- Closes the plain side of a 178 mm throwaway reel for 8 mm tape and guides the tape's edge.
- Datum: reel axis and this part's tape face. The HIPS hub is joined to that face for good.
- Hub end: drum 53.8 mm outside, 1.3 mm wall, with two opposite 3.2 mm tape slots; 0.9 mm radial walls along both edges of two 55° sectors centred on the slots; closed hollows between, to 25.6 mm radius. A 22.2 mm sleeve, to centre this part, runs 1.1 mm past the datum.
- The sectors stay open through this part.
- The opposite flange is 9 mm away; tape needs at least 8.4 mm at the hub. Its window, 25 mm wide from 32.5 to 77 mm radius in line with one slot, needs light behind it.
- Load: 3 N outward at the rim.
- −10 to 60 °C; surface below 10^11 ohms.
- 1,000,000 a year.

Since the hub is HIPS and the joint permanent, I mould this flange in antistatic HIPS too and weld it ultrasonically. It is 1.2 mm thick: along a spoke, a strip 54 mm wide sees 3 N × 62 mm, about 14 MPa against a yield of roughly 20. The rim across a window needs testing.

A 22.4 mm seat centres it on the sleeve with 0.1 mm a side. Two lips, 1.5 mm high with a chamfered lead-in, enter the closed hollows and line up the sectors. The ground under drum and walls stays flat for the weld; the ridges that melt, 0.4 mm high, stand on the hub's ends. Round the drum a 0.3 mm collar, ramped outward, keeps the tape's edge above the flash and leaves 8.7 mm.

Two opposite windows make the part the same after half a turn, so either way round gives light behind the front window. A 45° bevel on the tape side keeps turns from catching. Rim and openings have 3° of draft.

CAD program (build123d, mm):

```python
"""Rear flange."""

from math import radians, sqrt, tan
from build123d import *

REEL_D = 178
BORE_D = 13
KEYWAYS = 3
KEY_CIRCLE_D = 20.4  # 20.2 at least, plus the moulding's tolerance
KEY_MOUTH_W = 2
KEY_TIP_W = 1.7  # 1.5 at least, plus the moulding's tolerance
DRUM_D = 54  # 50 at least; the drum's end welds wider than a flange is thick
FLANGE_T = 1.2
RIM_BEVEL_W = 0.7
RIM_BEVEL_H = 0.2
LEAD_IN_W = 2  # guides the tape in between the rims
LEAD_IN_H = 0.5
PARTING_Z = LEAD_IN_H  # behind the rim's lead-in, where flash can't reach the tape
EDGE_DRAFT = 3  # on rims and openings
SLEEVE_D = 22.5
SECTORS = 2
SECTOR_D = 51
SECTOR_ANGLE = 55
TAPE_SLOT_W = 3
NOTCH_DEPTH = 1.3
WINDOW_FROM = 32.5
WINDOW_TO = 77
WINDOW_R = 5
WINDOW_BEVEL_ANGLE = 45
DRAFT = 0.6
HUB_WALL = 1.1
POCKET_R = 0.5
ROOT_R = 0.3
SPIGOT_D = 22.2
SPIGOT_PLAY = 0.1  # a side
REAR_WINDOWS = 2  # one lies behind the front window; the spokes root on the hub's closed boxes
REAR_WINDOW_ANGLE = 60
REAR_WINDOW_APEX = 17.5
JOINT_FROM = 12.5  # the radius at which wall seams and lips begin
LIP_T = 0.9
LIP_H = 1.5
LIP_LEAD_IN = 0.3
LIP_PLAY = 0.05  # a side; the hub's draft adds 0.1
TRAP_W = 0.4
COLLAR_H = 0.3  # leaves the tape 8.7 at the hub, where EIA-481 asks for 8.4 to 9.9
COLLAR_LAND = 0.5
COLLAR_W = 4


def drafted(outline, z, angle):
    """The outline drawn out from the parting to z; it narrows at this angle, or widens at a negative one."""
    parting = Plane.XY.offset(PARTING_Z)
    prisms = []
    for face in outline.faces():
        with BuildPart() as prism:
            with BuildSketch(parting):
                add(face)
            extrude(amount=z - PARTING_Z)
            draft(prism.faces().filter_by(Plane.XY, reverse=True), parting, angle if z > PARTING_Z else -angle)
        prisms.append(prism.solid())
    return Compound(prisms)


def fans(count, angle, apex=0):
    """Evenly spaced wedges that open outward, their tips at the radius apex."""
    reach = REEL_D / 2
    spread = reach * tan(radians(angle / 2))
    with BuildSketch() as fan:
        with PolarLocations(apex, count):
            Polygon((0, 0), (reach, -spread), (reach, spread), align=None)
    return fan.sketch


def arbor_hole():
    """EIA-481 arbor bore with its tapered, round-ended keyways."""
    mouth = sqrt(BORE_D**2 - KEY_MOUTH_W**2) / 2
    tip = (KEY_CIRCLE_D - KEY_TIP_W) / 2
    with BuildSketch() as hole:
        Circle(BORE_D / 2)
        with PolarLocations(0, KEYWAYS):
            Polygon((mouth, -KEY_MOUTH_W / 2), (tip, -KEY_TIP_W / 2),
                    (tip, KEY_TIP_W / 2), (mouth, KEY_MOUTH_W / 2), align=None)
        with PolarLocations(tip, KEYWAYS):
            Circle(KEY_TIP_W / 2)
    return hole.sketch


def hub_openings(sleeve_r=SLEEVE_D / 2):
    """What goes right through the reel: sectors, notches at the tape slots, and the arbor hole."""
    with BuildSketch() as openings:
        Circle(SECTOR_D / 2)
        Circle(sleeve_r, mode=Mode.SUBTRACT)
        add(fans(SECTORS, SECTOR_ANGLE), mode=Mode.INTERSECT)
        with PolarLocations(SECTOR_D / 2, SECTORS):
            Rectangle(2 * NOTCH_DEPTH, TAPE_SLOT_W)
        add(arbor_hole())
    return openings.sketch


def hub_boxes(inner_r):
    """The two covered hollows between drum and radial walls, from this radius outward."""
    with BuildSketch() as boxes:
        Circle(SECTOR_D / 2)
        Circle(inner_r, mode=Mode.SUBTRACT)
        for fan in fans(SECTORS, SECTOR_ANGLE).faces():
            offset(fan, HUB_WALL, mode=Mode.SUBTRACT)
        fillet(boxes.vertices(), POCKET_R)
    return boxes.sketch


def flange_disc():
    """A plain flange; the tape runs against its face at z = 0."""
    rim = REEL_D / 2
    bevel_z = FLANGE_T - RIM_BEVEL_H
    lean = (bevel_z - PARTING_Z) * tan(radians(EDGE_DRAFT))
    with BuildPart() as disc:
        with BuildSketch(Plane.XZ):
            Polygon((0, 0), (rim - LEAD_IN_W, 0), (rim, LEAD_IN_H), (rim - lean, bevel_z),
                    (rim - RIM_BEVEL_W, FLANGE_T), (0, FLANGE_T), align=None)
        revolve(axis=Axis.Z)
    return disc.part


def pocket_floors(flange):
    """The faces at z = 0 that are walled in all round: those without a hole."""
    level = flange.faces().filter_by(Plane.XY).group_by(lambda face: abs(face.center().Z))[0]
    return level.filter_by(lambda face: not face.inner_wires())


seat = SPIGOT_D / 2 + SPIGOT_PLAY
trap = DRUM_D / 2 + TRAP_W
with BuildSketch() as windows:
    Circle(WINDOW_TO)
    Circle(WINDOW_FROM, mode=Mode.SUBTRACT)
    add(fans(REAR_WINDOWS, REAR_WINDOW_ANGLE, REAR_WINDOW_APEX), mode=Mode.INTERSECT)
    fillet(windows.vertices(), WINDOW_R)
with BuildSketch() as centre:
    add(hub_openings(seat))
    Circle(seat)
with BuildSketch() as lips:
    add(hub_boxes(JOINT_FROM))
    offset(amount=-LIP_PLAY)
    offset(amount=-LIP_T, mode=Mode.SUBTRACT)
    fillet([corner for lip in lips.faces() for corner in lip.inner_wires().vertices()], POCKET_R)
with BuildPart() as rear:
    add(flange_disc())
    # Ramped collar that holds the tape's edge above the weld's flash
    with BuildSketch(Plane.XZ):
        Polygon((trap - COLLAR_H * tan(radians(EDGE_DRAFT)), 0), (trap, -COLLAR_H),
                (trap + COLLAR_LAND, -COLLAR_H), (trap + COLLAR_W, 0), align=None)
    revolve(axis=Axis.Z)
    # Windows between broad spokes, bevelled on the tape's side
    add(drafted(windows.sketch, FLANGE_T, -EDGE_DRAFT), mode=Mode.SUBTRACT)
    add(drafted(windows.sketch, 0, -WINDOW_BEVEL_ANGLE), mode=Mode.SUBTRACT)
    # Seat for the sleeve, open to the sectors
    add([drafted(centre.sketch, z, -EDGE_DRAFT) for z in (0, FLANGE_T)], mode=Mode.SUBTRACT)
    # Lips that lead the hub's hollows into place
    add(drafted(lips.sketch, -LIP_H, DRAFT))
    chamfer([edge for end in rear.faces().group_by(Axis.Z)[0] for edge in end.outer_wire().edges()], LIP_LEAD_IN)
    fillet(pocket_floors(rear).edges(), ROOT_R)

result = rear.part
```
